- Fork at the end of a robot arm; it rolls about x and carries a hand that tilts about y.
- Datum: where both axes cross, x forward.
- Roll reducer: case face at x −456 mm, pilot 170 mm, twelve M8 on 192 mm.
- Tilt reducer, inside the hand: output face at y 122 mm, 140 mm across, twelve M8 on 120 mm, three 10 mm dowels on 116 mm. All tilt torque passes here.
- Hand's other bearing journal: face at y −112 mm, pilot 90 mm, six M5 on 104 mm.
- Hand: 113 mm radius, starts at y −97 mm, tilts ±127°. There the rim of a second reducer in its front, 215 mm across and 184 mm from the tilt axis, meets a buffer.
- Two shafts along y, at x −332 and −252 mm, in 62 mm bearings. Belts join them to the y axis between y −175 and −121 mm.
- Mitre gears drive these from two nested shafts on the x axis. The outer one runs in a 62 mm bearing at x −398 to −382 mm; the inner one ends in a 32 mm bearing at x −207 to −198 mm.
- Also carried: a tensioner for each belt, a hose holder, and zeroing gauges for roll and tilt, whose sprung pins feel a notched pin on the neighbour.
- 1,300 N m about either axis, 3,120 N m at peak.
- Greased inside, dust outside.
- 300 a year.

Closed rooms for gears and belts, a fork and bores in two directions make this a cored sand casting. A356-T6 keeps weight low at the arm's end.

The fork's gap runs from y −101 to 122 mm, and its throat is 196 mm behind the tilt axis, 83 mm clear of the hand's barrel. The belts get a case on the −y side, with a 19 mm rim and a machined face at y −178 mm for a cover. Its floor carries the journal and both shafts' bearings, so the belts pull close to their supports.

The far cheek takes the tilt torque alone. It is 35 mm thick and about 150 mm deep, with an estimated 32 MPa at peak, still to be tested. Screws and reamed dowel holes go through it, so the reducer is fastened from outside. Angled seats above and below the throat take buffers for the ends of tilt.

The part in CadQuery (millimetres):

```python
"""Wrist body. A4 is its roll about x, A5 the hand's tilt about y, A6 the tool's turn on the hand."""

import math
import cadquery as cq

X, Y, Z = cq.Vector(1, 0, 0), cq.Vector(0, 1, 0), cq.Vector(0, 0, 1)
LIMITS = {"A5": (-125, 125)}
DRAFT = 1.5  # degrees, on sand castings
STOCK = 4  # left on cast faces that are machined
FLAT_CORNER = 25  # left by the face mill
LEAD = 0.8  # lead-in chamfer of bores and shaft ends
PITCH = {3: 0.5, 4: 0.7, 5: 0.8, 6: 1, 8: 1.25, 10: 1.5, 12: 1.75, 16: 2, 20: 2.5, 24: 3}
CLEAR = {3: 3.4, 4: 4.5, 5: 5.5, 6: 6.6, 8: 9, 10: 11, 12: 13.5, 16: 17.5, 20: 22, 24: 26}
SINK = {5: 10, 6: 11, 8: 15, 10: 18, 12: 20, 16: 26, 24: 58}  # counterbores and spot faces; that of M24 takes a 36 mm socket (DIN 974-2)
PORT = (16, 1.5)
OVERRUN = 2  # degrees from a software limit to its buffer
A4_X = -486
A5_Y = 122
WRIST_ROWS = [(-440, -102, 102, -102, 102, 2), (-400, -102, 102, -98, 98, 2.2), (-330, -120, 112, -80, 80, 3), (-230, -130, 150, -74, 74, 6),
              (-160, -130, 158, -76, 76, 8), (0, -130, 158, -82, 82, 8)]
THROAT_X, CHEEK_IN, FAR_CHEEK_Y, FAR_CHEEK_D = -196, -101, 160, 184  # the far cheek takes all of A5's torque, on a section of 35 x 150
BELT_CASE_X, BELT_CASE_R, BELT_CASE_Y, BELT_FLOOR_Y, BELT_RIM = -335, (72, 86), -178, -112, 19
WRIST_BELT_Y = (-162, -134)  # A5 and A6 belts
SWING_D = 226
JOURNAL_FLANGE = (122, 7)
JOURNAL_CIRCLE = 104
JOURNAL_PILOT = 90
PLUG_D = 90
B6002 = (15, 32, 9)
B6206 = (30, 62, 16)
BORE_CLIPS = {62: (65, 2.15, 2), 75: (78, 2.65, 2.5)}  # DIN 472: the groove's diameter and width, the ring's thickness
TIP_CAP = (58, 10)
TIP_CAP_CIRCLE = 46
BEVEL_BACK = 50
BEVEL_WAY = 59.5
BELT_PITCH = 8
PULLEY_TEETH = 32
PULLEY_R = BELT_PITCH * PULLEY_TEETH / 2 / math.pi - 0.7  # under the belt's cords
BELTS, SPAN, BELT_BACK = {"A5": 936, "A6": 776}, {"A5": 332, "A6": 252}, 2.3  # lengths, centres, thickness over the pulley
ROLLER, ROLLER_HUB, ROLLER_THROW = (52, 24), (34, 30), 4  # a tensioner runs on each belt's back, and is set by turning its eccentric hub
ROLLER_ALONG = {"A5": 152, "A6": 110}
BUFFER, BUFFER_AT = (40, 20), 184  # the rim of the A6 reducer meets an A5 buffer squarely, this far from the bend axis
BUFFER_BOSS_AT, BUFFER_ROOM = (-221, 90), 58  # the boss behind its seat, and the recess in which it bulges
GAUGE_REACH, GAUGE_GAP = 19, 1  # from a cartridge's seat to its pin's tip; from the tip to the notch pin, until the probe presses it down
GAUGE_BAR, GAUGE_END, GAUGE_SCREWS = (36, 10), 11, [(0, -10), (0, 10)]  # a holder's section, its overhang, its screws
NOTCH = (12, 6)
WRIST_GEAR = {"flange": 215, "body": 170, "length": 75, "seat": 30, "case_circle": 192, "case_screws": 12,
              "hub": 140, "hub_circle": 120, "screw": 8}  # a cycloidal reducer; its seat is the back of the case's flange


def section(x, y0, y1, z0, z1, n, mid):
    """A full oval across X (n = 2 an ellipse, 6 nearly square). Both halves lean in from the height mid, for draft."""
    y, half, edges = (y0 + y1) / 2, (y1 - y0) / 2, []
    for high in (z1 - mid, z0 - mid):
        lean = math.tan(math.radians(DRAFT)) * abs(high)
        turns = [k * math.pi / 400 for k in range(401)]
        rise = [abs(math.sin(t)) ** (2 / n) if 0 < k < 400 else 0 for k, t in enumerate(turns)]
        fine = [cq.Vector(x, y + (half - lean * r) * math.copysign(abs(math.cos(t)) ** (2 / n), math.cos(t)), mid + high * r) for t, r in zip(turns, rise)]
        run = [0]
        for a, b in zip(fine, fine[1:]):
            run.append(run[-1] + (b - a).Length)
        points = [fine[0]]
        for k in range(1, 12):
            s = run[-1] * k / 12
            i = max(j for j, length in enumerate(run) if length <= s)
            points.append(fine[i] + (fine[i + 1] - fine[i]) * ((s - run[i]) / (run[i + 1] - run[i])))
        points.append(fine[-1])
        ways = [cq.Vector(0, -lean, way * high).normalized() * (run[-1] / 12) for way in (1, -1)]
        edges.append(cq.Edge.makeSpline(points, tangents=ways, parameters=list(range(13)), scale=False))
    return cq.Wire.assembleEdges(edges)


def even(rows, count=22):
    """Rows at even steps, on curves that pass through the given ones without overshoot."""
    steps = [math.hypot(b[0] - a[0], max(abs(v - u) for u, v in zip(a[1:5], b[1:5]))) for a, b in zip(rows, rows[1:])]
    rates = [[(v - u) / h for u, v in zip(a, b)] for a, b, h in zip(rows, rows[1:], steps)]
    slopes = [rates[0], *([2 * p * q / (p + q) if p * q > 0 else 0 for p, q in zip(a, b)] for a, b in zip(rates, rates[1:])), rates[-1]]
    out = []
    for i in range(count):
        s, k = i * sum(steps) / (count - 1), 0
        while k < len(steps) - 1 and s > steps[k]:
            s, k = s - steps[k], k + 1
        t, h = s / steps[k], steps[k]
        out.append([(1 + 2 * t) * (1 - t) ** 2 * a + t * (1 - t) ** 2 * h * p + t * t * (3 - 2 * t) * b + t * t * (t - 1) * h * q
                    for a, b, p, q in zip(rows[k], rows[k + 1], slopes[k], slopes[k + 1])])
    return out


def body(rows, mid=0):
    """A smooth solid along X, through rows of (x, y0, y1, z0, z1, n); the mould parts at the height mid."""
    return cq.Solid.makeLoft([section(*row, mid) for row in even(rows)])


def polar(r, angle):
    return r * math.cos(math.radians(angle)), r * math.sin(math.radians(angle))


def circle_of(d, count, start=0.5):
    return [polar(d / 2, (k + start) * 360 / count) for k in range(count)]


def corners(w, h):
    return [(-w / 2, -h / 2), (w / 2, -h / 2), (w / 2, h / 2), (-w / 2, h / 2)]


def face(at, out):
    """The plane of a face that looks along out."""
    return cq.Plane(at, Z if abs(out.x) > 0.999 else X - out * out.x, out)


def offset(on, d):
    return cq.Plane(on.origin + on.zDir * d, on.xDir, on.zDir)


def rod(d, a, b):
    """A round feature from point a to point b."""
    way = cq.Vector(b) - cq.Vector(a)
    return cq.Solid.makeCylinder(d / 2, way.Length, cq.Vector(a), way.normalized())


def boss(on, d, depth):
    """A round cast boss under a face, with draft."""
    return cq.Solid.makeCone(d / 2, d / 2 + depth * math.tan(math.radians(2 * DRAFT)), depth, on.origin, -on.zDir)


def outline(points, on):
    """A closed profile through (x, y) or (x, y, corner radius)."""
    wire = cq.Wire.makePolygon([on.toWorldCoords(p[:2]) for p in points], close=True)
    for x, y, r in (p for p in points if len(p) == 3):
        at = on.toWorldCoords((x, y))
        corner = min(wire.Vertices(), key=lambda v: (v.Center() - at).Length)
        wire = wire.fillet2D(r, [corner])
    return cq.Workplane(on).add(wire).toPending()


def stack(levels, r, on):
    """A ruled loft through rounded rectangles, given as (height, x0, x1, y0, y1)."""
    return cq.Solid.makeLoft([outline([(x0, y0, r), (x1, y0, r), (x1, y1, r), (x0, y1, r)], offset(on, height)).val()
                              for height, x0, x1, y0, y1 in levels], True)


def pad(on, w, h, depth, r=12):
    """An oblong cast pad under a face, with draft."""
    more = depth * math.tan(math.radians(2 * DRAFT))
    return stack([(0, -w / 2, w / 2, -h / 2, h / 2), (-depth, -w / 2 - more, w / 2 + more, -h / 2 - more, h / 2 + more)], r, on)


def spin(profile, on):
    """Revolves (radius, height) points about a plane's normal."""
    return outline(profile, cq.Plane(on.origin, on.xDir, -on.yDir)).revolve(360, (0, 0, 0), (0, 1, 0))


def groove(on, d, width):
    """A groove in a bore, from the plane outward."""
    return spin([(0, 0), (d / 2, 0), (d / 2, width), (0, width)], on)


def seat(on, d, depth=0, lead=False):
    """A round machined seat sunk into a face. With no depth it only faces the casting."""
    r, lead = d / 2, LEAD * lead
    mouth = [(r, -lead), (r + lead, 0)] if lead else []
    return spin([(0, -depth), (r, -depth), *mouth, (r + lead, STOCK + 1), (0, STOCK + 1)], on)


def flat(on, w, h):
    """An oblong machined face."""
    return outline([(x, y, FLAT_CORNER) for x, y in corners(w, h)], on).extrude(STOCK + 1)


MIDDLE = [(0, 0)]


def tap_drill(d, fine=0):
    return round(d - (fine or PITCH[d]) + 0.01, 1)


def holes(on, spots, d, depth, kind="drill"):
    """A pattern of holes in a face: "drill" (through, or with " blind"), or "tap"."""
    if kind == "tap":
        fine = PORT[1] if d == PORT[0] else 0
        core, bottom = tap_drill(d, fine) / 2, -depth - 2 * (fine or PITCH[d])
        floor = [(core, -depth), (core, bottom), (0, bottom)]
    else:
        floor = [(0, -depth - 0.3 * d * (kind == "drill blind"))]
    profile = [(0, 1), (d / 2, 1), (d / 2, -depth), *floor]
    return [spin(profile, cq.Plane(on.toWorldCoords(spot), on.xDir, on.zDir)) for spot in spots]


def hub_spots(gear):
    """A carrier's screws stand in three groups, at its posts."""
    return [polar(gear["hub_circle"] / 2, post + step) for post in (60, 180, 300) for step in (-33, -11, 11, 33)]


def hub_dowels(gear, on, depth):
    """Reamed holes for the three dowels that share a carrier's torque with its screws"""
    return holes(on, circle_of(gear["hub"] - 24, 3, 0), 10, depth)


def case_seat(gear, on, depth):
    """Face, pilot bore and tapped holes for a reducer's case."""
    return [seat(on, gear["flange"] + 16), seat(on, gear["body"], depth, True),
            *holes(on, circle_of(gear["case_circle"], gear["case_screws"]), gear["screw"], gear["screw"] + 13, "tap")]


def rim_gauge(centre, toward, out, rim):
    """The pad for a gauge holder, which reaches along the axis toward the next link's rim of that radius."""
    return cq.Plane(centre + out * (rim + NOTCH[1] + GAUGE_GAP + GAUGE_REACH - GAUGE_BAR[1]), toward, out)


def roller_at(name):
    """Where a tensioner's roller stands when its belt is taut, from the driving pulley."""
    r, reach, along = PULLEY_R + 0.7, PULLEY_R + BELT_BACK + ROLLER[0] / 2, (ROLLER_ALONG[name], SPAN[name] - ROLLER_ALONG[name])

    def dips(off):
        return [math.asin(reach / math.hypot(a, off)) - math.atan2(off, a) for a in along]

    def length(off):
        return SPAN[name] + 2 * math.pi * r + sum(math.sqrt(a * a + off * off - reach * reach) + reach * dip for a, dip in zip(along, dips(off)))

    return along[0], min((k / 10 for k in range(600)), key=lambda off: abs(length(off) - BELTS[name]))


A4_SEAT = face((A4_X + WRIST_GEAR["seat"], 0, 0), -X)
WRIST_POT = WRIST_GEAR["length"] - WRIST_GEAR["seat"] + 3
CORED_WAY = B6206[1] - 2 * STOCK
TIP_X, TIP_FACE = THROAT_X - 22, face((THROAT_X - 2, 0, 0), X)  # the two sides of the wall that carries and locates the A6 shaft's tip


def bevel_seat(on, depth, wall):
    """A bore for 6206 bearings, whose shoulder lets a bevel gear through. A circlip behind the first bearing takes the gear's thrust."""
    return [seat(on, B6206[1], depth, True), seat(offset(on, -depth), BEVEL_WAY, wall), groove(offset(on, B6206[2] - depth), *BORE_CLIPS[B6206[1]][:2])]


def bend_stop(side):
    """The seat of an A5 buffer, in the upper (1) or lower (-1) edge of the throat."""
    x, z = polar(1, LIMITS["A5"][1] + OVERRUN)
    hand = cq.Vector(x, 0, side * z)
    ahead = hand.cross(Y) * side
    return face(hand * BUFFER_AT + ahead * (WRIST_GEAR["flange"] / 2 + BUFFER[1]), -ahead)


def belt_case(inset):
    """The outline of the belt case, as (x, z, corner radius)."""
    (small, large), slope = (r - inset for r in BELT_CASE_R), math.asin((BELT_CASE_R[0] - BELT_CASE_R[1]) / BELT_CASE_X)
    rear, front = small * math.tan(math.pi / 4 - slope / 2), large * math.tan(math.pi / 4 + slope / 2)
    return [(BELT_CASE_X - small, -rear, small - 22), (large, -front, large - 1), (large, front, large - 1), (BELT_CASE_X - small, rear, small - 22)]


BELT_COVER_SCREWS = ([(BELT_CASE_X * k / 3, s * (BELT_CASE_R[1] - 9 + (BELT_CASE_R[0] - BELT_CASE_R[1]) * k / 3)) for s in (-1, 1) for k in range(4)]
                     + [polar(BELT_CASE_R[1] - 9, -30), polar(BELT_CASE_R[1] - 9, 30), (BELT_CASE_X - BELT_CASE_R[0] + 9, 0)])
JOURNAL = face((0, BELT_FLOOR_Y, 0), -Y)
FAR_CHEEK, FAR_CHEEK_DEPTH = face((0, FAR_CHEEK_Y, 0), Y), FAR_CHEEK_Y - A5_Y + STOCK + 1
A5_CARRIER_SEAT = face((0, A5_Y, 0), -Y)
A5_BUFFERS = [bend_stop(s) for s in (1, -1)]
A4_GAUGE = rim_gauge(offset(A4_SEAT, -14).origin, -X, Z, WRIST_GEAR["flange"] / 2)
A5_GAUGE = face((-SWING_D / 2 - 12, A5_Y + GAUGE_REACH, 0), Y)
A4_PLUGS = [face((A4_SEAT.origin.x + WRIST_POT + 4, 0, s * 103), Z * s) for s in (1, -1)]  # grease goes in at one and out at the other
WRIST_ROLLERS = [face((ROLLER_ALONG[name] + ROLLER_THROW - SPAN[name], WRIST_BELT_Y[1] + ROLLER_HUB[1] / 2, s * roller_at(name)[1]), -Y)
                 for name, s in (("A5", 1), ("A6", -1))]
WRIST_PLUGS = [face((-SPAN[name], y, 0), Y) for name, y in (("A5", 122), ("A6", 150))]
WRIST_DRAINS = [face((-110, y, 0), out) for y, out in ((BELT_FLOOR_Y - STOCK, -Y), (FAR_CHEEK_Y, Y))]  # hold the casting for milling; plugged in the belt case
WRIST_HOLDER = face((-180, FAR_CHEEK_Y + 2, 0), Y)

wrist = (
    cq.Workplane(obj=body(WRIST_ROWS))
    .union(spin([(0, STOCK), (WRIST_GEAR["flange"] / 2 + 1, STOCK), (WRIST_GEAR["flange"] / 2 + 1, -30, 6), (90, -44), (0, -44)], A4_SEAT))
    .union(cq.Solid.makeLoft([outline(belt_case(inset), cq.Plane.XZ((0, y, 0))).val()
                              for inset, y in ((22, -45), (0, CHEEK_IN + 10), (0, BELT_CASE_Y - STOCK))], True))
    .union(spin([(0, STOCK), (FAR_CHEEK_D / 2 - 10, STOCK), (FAR_CHEEK_D / 2, -8, 10), (FAR_CHEEK_D / 2, -40), (0, -40)], FAR_CHEEK))
    .cut(stack([(z, THROAT_X - more, 200, CHEEK_IN - more, A5_Y + 1 + more) for z, more in ((-110, 2), (0, 0), (110, 2))], 30, cq.Plane.XY()))  # the fork's gap
    .union(boss(offset(A5_CARRIER_SEAT, STOCK), WRIST_GEAR["hub"] + 6, 10))
)
for s, on in zip((1, -1), A5_BUFFERS):
    wrist = wrist.union(boss(face((BUFFER_BOSS_AT[0], 0, s * BUFFER_BOSS_AT[1]), Z * s), BUFFER[0], 20))
    wrist = wrist.cut(boss(face(on.origin, -on.zDir), BUFFER_ROOM, 2 * BUFFER[1]))
for on in WRIST_PLUGS:
    wrist = wrist.union(boss(on, 38, 20))
for on in A4_PLUGS:
    wrist = wrist.union(boss(on, 30, 12))
wrist = wrist.union(pad(A4_GAUGE, 2 * GAUGE_END + 2, GAUGE_BAR[0] + 2, 24, 5)).union(boss(WRIST_HOLDER, 30, 14))

room = (
    cq.Workplane(obj=rod(WRIST_GEAR["body"] - 2 * STOCK, A4_SEAT.origin - X * 60, A4_SEAT.origin + X * (WRIST_POT - STOCK)))
    .union(rod(CORED_WAY, A4_SEAT.origin, (-SPAN["A5"], 0, 0)))
    .union(stack([(-SPAN["A5"] - BEVEL_BACK + 6, 6 - BEVEL_BACK, 70, -58, 58), (TIP_X, 6 - BEVEL_BACK, 116, -54, 54)], 20, cq.Plane.YZ()))
)
for name in ("A5", "A6"):
    room = room.union(rod(CORED_WAY, (-SPAN[name], 0, 0), (-SPAN[name], BELT_CASE_Y, 0)))
room = room.union(outline(belt_case(BELT_RIM), cq.Plane.XZ((0, BELT_FLOOR_Y - STOCK, 0))).extrude(110))
for on in WRIST_ROLLERS:
    room = room.cut(boss(offset(on, STOCK), ROLLER_HUB[0], 8))
room = (
    room.union(rod(JOURNAL_PILOT - 2 * STOCK, (0, BELT_CASE_Y, 0), (0, 0, 0)))
    .union(rod(PLUG_D - 2 * STOCK, (0, 0, 0), (0, FAR_CHEEK_Y + 50, 0)))
)

cuts = [
    *case_seat(WRIST_GEAR, A4_SEAT, WRIST_POT),
    *bevel_seat(offset(A4_SEAT, -WRIST_POT), -SPAN["A5"] - BEVEL_BACK - A4_SEAT.origin.x - WRIST_POT, 8),
    seat(offset(TIP_FACE, 2), TIP_CAP[0] + 4, 2),
    *holes(TIP_FACE, MIDDLE, 25, TIP_FACE.origin.x - TIP_X),
    *holes(TIP_FACE, MIDDLE, B6002[1], B6002[2]),
    *holes(TIP_FACE, circle_of(TIP_CAP_CIRCLE, 3, 0), 5, 12, "tap"),
    *holes(offset(A5_GAUGE, 18), MIDDLE, SINK[16], 18),
    flat(face((-160, BELT_CASE_Y, 0), -Y), 520, 190),
    *holes(face((0, BELT_CASE_Y, 0), -Y), BELT_COVER_SCREWS, 6, 15, "tap"),
    seat(JOURNAL, JOURNAL_FLANGE[0] + 2),
    seat(JOURNAL, JOURNAL_PILOT, 13, True),
    *holes(JOURNAL, circle_of(JOURNAL_CIRCLE, 6), 5, 12),
    seat(FAR_CHEEK, FAR_CHEEK_D + 6),
    seat(FAR_CHEEK, PLUG_D, FAR_CHEEK_DEPTH, True),
    *holes(FAR_CHEEK, hub_spots(WRIST_GEAR), CLEAR[8], FAR_CHEEK_DEPTH),
    *hub_dowels(WRIST_GEAR, FAR_CHEEK, FAR_CHEEK_DEPTH),
    seat(A5_CARRIER_SEAT, WRIST_GEAR["hub"] + 10),
    *holes(A4_GAUGE, GAUGE_SCREWS, 6, 12, "tap"),
    *holes(A5_GAUGE, MIDDLE, 10, GAUGE_REACH),
    *holes(WRIST_HOLDER, MIDDLE, 10, 14, "tap"),
]
for name in ("A5", "A6"):
    cuts += bevel_seat(face((-SPAN[name], BELT_FLOOR_Y - STOCK, 0), -Y), -BELT_FLOOR_Y + STOCK - BEVEL_BACK, 8)
for on in WRIST_ROLLERS:
    cuts += [seat(on, 40), *holes(on, MIDDLE, 10, 24)]
for on in A5_BUFFERS:
    cuts += holes(on, MIDDLE, 8, 12, "tap")
for on in WRIST_PLUGS:
    cuts += holes(on, MIDDLE, PORT[0], 46)
for on in WRIST_DRAINS:
    cuts += holes(on, [(0, -40), (0, 40)], CLEAR[8], FAR_CHEEK_DEPTH)
for on in A4_PLUGS:
    cuts += holes(on, MIDDLE, PORT[0], 16, "tap")
    cuts += holes(on, MIDDLE, tap_drill(*PORT), 40, "drill blind")  # on into the room behind the reducer

result = wrist.cut(room).cut(cq.Workplane().newObject([cut.val() for cut in cuts]))
```
